Design the plate that carries a 300 mm wafer on the table of an inspection microscope. Heights count from the table's top, angles from its x axis, both about the wafer's centre.

- The wafer, 0.13 kg, lies at height 26 on three PEEK pads and is held by vacuum at −70 kPa.
- Pads: on a 190 mm circle at −13°, 102° and 217°. Each is 44 across with its shoulder at height 16; below that is a stem 20 across and 4.9 long. Air is drawn through its middle.
- A transfer arm swings in between the pads, filling heights 17.5 to 24.6 with its suction cups.
- The table is 360 mm square and flat, and moves at up to 250 mm/s.
- One 4 mm vacuum tube arrives at 37°, on an M3 nipple.
- Nothing may stand out past the wafer's edge except the nipple and its tube.
- 25 a year, for a cleanroom at 20 to 24 °C.

Three pads must stand at one height and share one vacuum line, under an arm that leaves little room. A disc of 6061, 274 across and 15 thick, does this. It is milled on a vacuum plate, channels from below and pad seats from above, then black anodised.

The pads stand on bosses 56 across and 1 high, which pass 1.5 mm under the arm. The rest of the top stays 2.5 mm under it. Seats 20 across and 5 deep take the stems.

The inlet lies opposite the third pad, so one straight channel runs from it through the centre to that pad, and two more branch off at the centre. They are 4 wide and 3 deep. A recess 10 wide and 0.5 deep along them takes a bonded foil 0.3 thick, which closes them without touching the table.

Three M4 screws hold the disc on a 254 mm circle. Their heads lie in notches open to the rim, 3 mm below the top, clear of the arm.

CAD program (CadQuery, mm):

```python
"""Chuck, built about the wafer's centre. The table's top lies at z = 930."""

import math
import cadquery as cq

CLEARANCE = {3: 3.4, 4: 4.5, 5: 5.5, 6: 6.6, 8: 9, 10: 11}
FOIL = (10, 0.3)
WAFER_Z = 956
TABLE_Z = (920, 930)
CHUCK_D, CHUCK_TOP, CHUCK_PAD_D, CHUCK_PAD_RADIUS, CHUCK_PAD_ANGLES = 274, 945, 44, 95, (-13, 102, 217)
CHUCK_INLET, CHUCK_INLET_Z, CHUCK_CHANNEL = CHUCK_PAD_ANGLES[2] - 180, CHUCK_TOP - 8, (4, 3)  # width and depth of the channels


def polar(radius, angle, *z):
    return (radius * math.cos(math.radians(angle)), radius * math.sin(math.radians(angle)), *z)


def level(z):
    return cq.Workplane("XY", origin=(0, 0, z))


def stroke(width, start, end, angle, zs):
    """A round-ended slot along a radial line, between two radii."""
    return (
        cq.Workplane("XY", origin=polar((start + end) / 2, angle, zs[0]))
        .slot2D(end - start + width, width, angle)
        .extrude(zs[1] - zs[0])
    )


CHUCK_PADS = [polar(CHUCK_PAD_RADIUS, a) for a in CHUCK_PAD_ANGLES]
CHUCK_RISER_RADIUS = CHUCK_D / 2 - 12
CHUCK_CHANNELS = [  # start radius, end radius and angle
    (-CHUCK_PAD_RADIUS, CHUCK_RISER_RADIUS, CHUCK_INLET),
    *[(0, CHUCK_PAD_RADIUS, a) for a in CHUCK_PAD_ANGLES[:2]],
]
SCREW_D, SCREW_GRIP, SCREW_RADIUS = 4, 8, (CHUCK_D - 20) / 2
SCREW_ANGLES = [-2 + 120 * k for k in range(3)]

foot, (width, depth) = TABLE_Z[1], CHUCK_CHANNEL

chuck = level(foot).circle(CHUCK_D / 2).extrude(CHUCK_TOP - foot)
chuck = chuck.union(level(CHUCK_TOP).pushPoints(CHUCK_PADS).circle((CHUCK_PAD_D + 12) / 2).extrude(1))

# Recesses for the screw heads, open to the rim
for angle in SCREW_ANGLES:
    chuck = chuck.cut(stroke(26, SCREW_RADIUS, 2 * SCREW_RADIUS, angle, (foot + SCREW_GRIP, WAFER_Z)))

# Seats in the bosses for the pads' stems
chuck = chuck.cut(level(CHUCK_TOP + 1).pushPoints(CHUCK_PADS).circle(20 / 2).extrude(-5))

# Channels in the underside, with a step for the foil that covers them
for start, end, angle in CHUCK_CHANNELS:
    chuck = chuck.cut(stroke(FOIL[0], start, end, angle, (foot, foot + FOIL[1] + 0.2)))
for start, end, angle in CHUCK_CHANNELS:
    chuck = chuck.cut(stroke(width, start, end, angle, (foot, foot + depth)))

# Air holes: up to the pads, and from the inlet down to the channels
chuck = chuck.cut(level(foot).pushPoints(CHUCK_PADS).circle(2.5 / 2).extrude(CHUCK_TOP - foot))
chuck = chuck.cut(
    level(foot)
    .pushPoints([polar(CHUCK_RISER_RADIUS, CHUCK_INLET)])
    .circle(3.5 / 2)
    .extrude(CHUCK_INLET_Z + 3 - foot)
)
mouth = cq.Plane(
    origin=polar(CHUCK_D / 2, CHUCK_INLET, CHUCK_INLET_Z),
    xDir=(0, 0, 1),
    normal=polar(-1, CHUCK_INLET, 0),
)
chuck = chuck.cut(cq.Workplane(mouth).circle(3 / 2).extrude(12))

# Clearance holes for the screws
chuck = chuck.cut(
    level(foot - 0.5)
    .pushPoints([polar(SCREW_RADIUS, a) for a in SCREW_ANGLES])
    .circle(CLEARANCE[SCREW_D] / 2)
    .extrude(SCREW_GRIP + 1)
)

result = chuck
```
